- Needed: 40,000 a year, one for each end of a servo motor's stator stack. It keeps the end turns off the steel and guides the wire during winding.
- Datum: end face of the stack, on the axis.
- Stack: bore 38 mm, twelve teeth 4.8 mm wide, slot mouths 2 mm, slot floors at 25.04 mm radius. Three 1.1 mm holes lie at 26.4 mm radius, at 30°, 150° and 270°.
- Slot liners of 0.18 mm paper stand 2 mm out of the stack and must not be snagged by the wire.
- Each tooth gets 55 turns of 0.4 mm wire, which build up to 2.9 mm over their support.
- At the rear end, a ring-shaped circuit board rests clear of the turns; it has three 1.3 mm holes at 25.8 mm radius, at the same angles.
- Room: housing bore 55 mm at the front end and 56 mm at the rear; at the front end a 41 mm hub stands 6.5 mm away.
- Winding at about 140 °C, on a 540 V supply.

Twelve separate end pieces would have to be placed and held while the needle works. One moulded ring covers all teeth, and the same ring fits both ends. PBT-GF30 V0 suits the heat and is flame-retardant.

- The foot is 2.1 mm high and repeats the slots of the stack, so the 2 mm liner ends stand inside it.
- Above the foot the walls step in by 0.18 mm, flush with the paper. The wire meets no edge there.
- A saddle with 0.6 mm rounded edges carries each coil over its tooth. Cheek and outer wall keep the turns from sliding off.
- The ring is 5.7 mm high. The turns reach 2.7 + 2.9 = 5.6 mm, so the board clears them.
- Three 1.0 mm pegs clock the ring on the stack, and three of 1.2 mm locate the board. At the front these last are idle, the price of a single mould.
- The outside is 54.4 mm, clear of the housing by 0.3 mm a side at the front end and 0.8 mm at the rear.

The part in build123d (millimetres):

```python
"""Tooth insulator."""

from functools import cache
from math import cos, radians, sin, sqrt, tan
from build123d import *

BORE_D = 56
SLOTS = 12
STATOR_D, STATOR_BORE, TOOTH_W, SLOT_MOUTH, TIP_Y, YOKE_T, SLOT_R = BORE_D + 0.08, 38, 4.8, 2, 19.7, 3, 0.25
SLOT_FLOOR_R = STATOR_D / 2 - YOKE_T
PEGS = 3
PEG_START = 30
PEG_D = 1.2
PEG_L = 1.4
STACK_PEG_D = 1
STACK_PEG_R = 26.4
BOARD_PEG_R = 25.8
LINER_T = 0.18
LINER_LAP = 2
INSULATOR_D, INSULATOR_BORE, INSULATOR_H, REBATE_H, SADDLE_R = 54.4, STATOR_BORE, 5.7, LINER_LAP + 0.1, 0.6


def polar(r, angle):
    return r * cos(radians(angle)), r * sin(radians(angle))


STACK_PEGS, BOARD_PEGS = ([polar(r, PEG_START + 360 * k / PEGS) for k in range(PEGS)] for r in (STACK_PEG_R, BOARD_PEG_R))
SLOT_SIDE = tan(radians(180 / SLOTS))


def level(z):
    return Plane.XY.offset(z)


def beside_slot(y, width):
    """The point at height y on the near side of a way of that width along the middle of the slot."""
    return y * SLOT_SIDE - width / 2 / cos(radians(180 / SLOTS)), y


def across_slot(points):
    """The same corners on the next tooth, in the reverse order."""
    c, s = cos(radians(360 / SLOTS)), sin(radians(360 / SLOTS))
    return [(y * s - x * c, y * c + x * s) for x, y in reversed(points)]


def slot_section(inset=0.0, start=STATOR_BORE / 2 - 1.5):
    """The slot on the right of the upright tooth. Its floor is an arc about the axis, so that the yoke is equally deep all round."""
    mouth, flank, tip, floor = SLOT_MOUTH - 2 * inset, TOOTH_W / 2 + inset, TIP_Y + inset, SLOT_FLOOR_R - inset
    side = [beside_slot(start, mouth), beside_slot(tip, mouth), (flank, tip), (flank, sqrt(floor ** 2 - flank ** 2))]
    walls = [*across_slot(side), *side]
    with BuildSketch() as sketch:
        with BuildLine():
            Polyline(*walls)
            RadiusArc(walls[-1], walls[0], floor)
        make_face()
        if not inset:
            fillet(sketch.vertices().sort_by_distance((0, 0))[-2:], SLOT_R)
    return sketch.sketch


def slotted_ring(outside, bore, inset=0.0, z=0.0):
    """A ring with the twelve slots."""
    with BuildSketch(level(z)) as sketch:
        Circle(outside / 2)
        Circle(bore / 2, mode=Mode.SUBTRACT)
        with PolarLocations(0, SLOTS):
            add(slot_section(inset), mode=Mode.SUBTRACT)
    return sketch.sketch


WINDING_Y = (TIP_Y + LINER_T, SLOT_FLOOR_R - LINER_T)
WINDING_X = TOOTH_W / 2 + LINER_T


def peg(d):
    with BuildPart() as pin:
        Cylinder(d / 2, PEG_L, align=(Align.CENTER, Align.CENTER, Align.MIN))
        chamfer(pin.edges().group_by(Axis.Z)[-1], 0.3)
    return pin.part


@cache
def make_tooth_insulator():
    """One ring for all twelve teeth; origin on the axis, in the end face of the stack. Its foot has the slots of the stack and takes
    the ends of the liners. Above it, flush with the paper, stand the outer wall, and a saddle and a cheek for each coil."""
    with BuildPart() as saddle:
        with BuildSketch(Plane.XZ.offset(0.3 - WINDING_Y[0])):
            with Locations((0, REBATE_H)):
                SlotOverall(2 * WINDING_X, 2 * SADDLE_R)
        extrude(amount=WINDING_Y[0] - WINDING_Y[1] - 0.6)
        split(bisect_by=level(REBATE_H))
    with BuildPart() as insulator:
        extrude(slotted_ring(INSULATOR_D, INSULATOR_BORE), amount=REBATE_H)
        with BuildSketch(level(REBATE_H)):
            add(slotted_ring(INSULATOR_D, INSULATOR_BORE, LINER_T))
            with BuildSketch(mode=Mode.SUBTRACT):
                with PolarLocations(WINDING_Y[0], SLOTS):
                    Rectangle(SLOT_FLOOR_R - WINDING_Y[0], 2 * WINDING_X + 1, align=(Align.MIN, Align.CENTER))
                Circle(WINDING_Y[1], mode=Mode.INTERSECT)
        extrude(amount=INSULATOR_H - REBATE_H, taper=0.6)
        with PolarLocations(0, SLOTS):
            add(saddle.part)
        # Three pegs clock it on the stack, and three more the connection board
        with Locations(*[Pos(x, y) * Rot(X=180) for x, y in STACK_PEGS]):
            add(peg(STACK_PEG_D))
        with Locations(*[Pos(x, y, INSULATOR_H) for x, y in BOARD_PEGS]):
            add(peg(PEG_D))
    return insulator.part


result = make_tooth_insulator()
```
